Last gear and output shaft of a steering servo, 20,000 a year. Heights in mm from the underside of its teeth.
- Driven 11:32 by an 11-tooth pinion: module 0.3, shift +0.5, centres 6.5, teeth from −0.4 to 2.9.
- Two wheels turn on the pinion's axis below: radius 4.95 at −2.1 to −0.4, radius 4.8 at −7.2 to −6.2.
- Ball bearing 6 × 10 × 2.5, inner ring 7.4 across, underside at 3.2.
- Steering arm: 24-tooth spline 5.8 across, from 7.7 to 10.7, with an M2.5 screw.
- Lower bearing: a 2.44 bore from −9.3 to −7.7.
- Sensor shaft from below: 1.4 across, flats 1.04 apart, ending at −7.1. It may have no lost motion.
- Stop track: mean radius 3.1, 1.8 wide, below −0.3. Its ends lie 0.75 beyond the cross line and must stop the shaft at ±90°. Inside it a collar reaches up to −0.1 and takes a push on the shaft; its slot for the hub is 2.84 wide at the top and narrows downward by 0.5° a side.
- Chamber 10.3 across. Stall: 0.34 N·m, with 23 N on the arm.

Spline, teeth, stop and sensor drive must keep their angles to each other, so they are one piece. Metal injection moulding forms them together; cut from bar, they would need several set-ups on each of 20,000 parts. The steel is then tapped, case hardened, ground on both journals and nickel plated.

- 32 teeth with a shift of −0.33 suit the 6.5 mm centres. The 9.9 mm tip clears the chamber by 0.2 mm.
- A 6.8 mm shoulder touches only the bearing's inner ring.
- The hub is 2.7 mm thick at the top, because the larger wheel leaves 1.55 mm beside the axis. It tapers with the collar's slot, 0.07 mm clear on each side, and ends in a 2.4 mm foot with 0.04 mm of play.
- The socket's flats are 1.0 mm apart, so they grip the sensor shaft by 0.04 mm.
- The lug is 1.5 mm thick, to meet the track's ends at 90°, and 1.4 mm wide. At stall it takes 110 N, which bends it at 314 MPa.

The model, in CadQuery:

```python
"""Output gear."""

from math import acos, cos, pi, radians, sin, tan
import cadquery as cq

DRAFT = 0.5
FIT = 0.05
LEAD_IN = 0.3
MODULE = 0.3
PRESSURE_ANGLE = 20
BACKLASH = 0.01  # taken off the teeth of each gear
LAST_WHEEL = dict(teeth=32, shift=-0.33, tip=9.9)
BREAK = 0.1
SPLINE_TEETH, SPLINE_D, SPLINE_ROOT_D = 24, 5.8, 5.25  # standard 24-tooth servo spline
SPLINE_GAP, SPLINE_GAP_FLOOR, SPLINE_LEAD_IN = 0.5, 0.14, 0.2
SPLINE_LONG, Z_TIP = 3, 33.5
ARM_THREAD, ARM_THREAD_PITCH, ARM_THREAD_DEEP = 2.5, 0.45, 5  # M2.5 for the arm's screw
Z_OUTPUT, OUTPUT_FACE = 22.8, 3
SHOULDER_D, SHOULDER_HIGH = 6.8, 0.2
CORE_DEEP = 9.2
HUB_D, HUB_LONG = 2.7, 9.2
FOOT_D = 2.4
FOOT_LONG = 2.1
KEY_D = 1.43
KEY_FLATS = 1
KEY_DEEP = 2.5
STOP_RADIUS, LUG_WIDE, LUG_THICK, LUG_LONG = 3.1, 1.4, 1.5, 3
BEARING_BORE = 6
OUTPUT_LONG = Z_TIP - Z_OUTPUT
JOURNAL_D = BEARING_BORE + 0.006  # k5
SLOPE = tan(radians(DRAFT))


def toothed(teeth, shift, tip, backlash=BACKLASH):
    """The outline of an involute gear with a tooth on +X."""
    angle = radians(PRESSURE_ANGLE)
    pitch = MODULE * teeth / 2
    base, root, crest = pitch * cos(angle), pitch + MODULE * (shift - 1.25), tip / 2
    thick = MODULE * (pi / 2 + 2 * shift * tan(angle)) - backlash

    def half(r):
        roll = acos(min(base / r, 1))
        return thick / (2 * pitch) + tan(angle) - angle - tan(roll) + roll

    def spot(r, turn):
        return r * cos(turn), r * sin(turn)

    foot = max(base, root)
    radii = [foot + (crest - foot) * share for share in (0, 0.15, 0.4, 0.7, 1)]
    step = 2 * pi / teeth
    outline = cq.Workplane("XY").moveTo(*spot(root, -half(foot)))
    for k in range(teeth):
        mid = k * step
        if root < foot:
            outline = outline.lineTo(*spot(foot, mid - half(foot)))
        outline = (
            outline.spline([spot(r, mid - half(r)) for r in radii[1:]], includeCurrent=True)
            .threePointArc(spot(crest, mid), spot(crest, mid + half(crest)))
            .spline([spot(r, mid + half(r)) for r in radii[-2::-1]], includeCurrent=True)
        )
        if root < foot:
            outline = outline.lineTo(*spot(root, mid + half(foot)))
        outline = outline.threePointArc(spot(root, mid + step / 2), spot(root, mid + step - half(foot)))
    return outline.close()


z_spline = OUTPUT_LONG - SPLINE_LONG
gear = (
    cq.Workplane("XY")
    .circle(JOURNAL_D / 2)
    .extrude(z_spline)
    .faces(">Z")
    .edges()
    .chamfer(BREAK)
    .faces(">Z")
    .workplane()
    .circle(SPLINE_D / 2)
    .extrude(SPLINE_LONG)
    .faces(">Z")
    .edges()
    .chamfer(SPLINE_LEAD_IN)
)
root, tip = SPLINE_ROOT_D / 2, SPLINE_D / 2
gap = (
    cq.Workplane("XY", origin=(0, 0, z_spline))
    .polyline(
        [
            (root, SPLINE_GAP_FLOOR / 2),
            (root, -SPLINE_GAP_FLOOR / 2),
            (tip, -SPLINE_GAP / 2),
            (tip + BREAK, -SPLINE_GAP / 2),
            (tip + BREAK, SPLINE_GAP / 2),
            (tip, SPLINE_GAP / 2),
        ]
    )
    .close()
    .extrude(SPLINE_LONG)
    .val()
)
gaps = cq.Workplane("XY").polarArray(0, 0, 360, SPLINE_TEETH).eachpoint(lambda loc: gap.moved(loc))
gear = gear.cut(gaps)

# Wheel, and the shoulder under the bearing's inner ring
gear = gear.union(toothed(**LAST_WHEEL).extrude(OUTPUT_FACE))
gear = gear.union(cq.Workplane("XY").circle(SHOULDER_D / 2).extrude(OUTPUT_FACE + SHOULDER_HIGH))
gear = (
    gear.faces(">Z")
    .workplane(origin=(0, 0, OUTPUT_LONG))
    .cskHole(ARM_THREAD, ARM_THREAD + 2 * BREAK, 90, ARM_THREAD_DEEP)
    .faces(">Z")
    .workplane(origin=(0, 0, OUTPUT_LONG))
    .hole(ARM_THREAD - ARM_THREAD_PITCH, CORE_DEEP)
)

# Hub that passes the two wheels below and runs on its foot in the lower bearing
neck = HUB_LONG - FOOT_LONG
hub = (
    cq.Workplane("XZ")
    .polyline(
        [
            (0, 0),
            (HUB_D / 2, 0),
            (HUB_D / 2 - SLOPE * neck, -neck),
            (FOOT_D / 2, -neck),
            (FOOT_D / 2, -HUB_LONG + 2 * BREAK),
            (FOOT_D / 2 - 2 * BREAK, -HUB_LONG),
            (0, -HUB_LONG),
        ]
    )
    .close()
    .revolve(360, (0, 0, 0), (0, 1, 0))
)
gear = gear.union(hub)

# Socket that grips the flats of the sensor shaft
socket = (
    cq.Workplane("XY", origin=(0, 0, -HUB_LONG))
    .placeSketch(cq.Sketch().circle(KEY_D / 2).rect(2 * KEY_D, KEY_FLATS, mode="i"))
    .extrude(KEY_DEEP)
)
lead_in = cq.Solid.makeCone(KEY_D / 2 + FIT, KEY_FLATS / 2 - FIT, LEAD_IN, pnt=cq.Vector(0, 0, -HUB_LONG))
gear = gear.cut(socket).cut(cq.Workplane(obj=lead_in))

# Stop lug, curved like its track
track = (
    cq.Sketch()
    .circle(STOP_RADIUS + LUG_WIDE / 2)
    .circle(STOP_RADIUS - LUG_WIDE / 2, mode="s")
    .push([(LAST_WHEEL["tip"] / 2, 0)])
    .rect(LAST_WHEEL["tip"], LUG_THICK, mode="i")
    .reset()
)
lug = cq.Workplane("XY").placeSketch(track).extrude(-LUG_LONG).faces("<Z").edges().chamfer(LEAD_IN)

result = gear.union(lug)
```
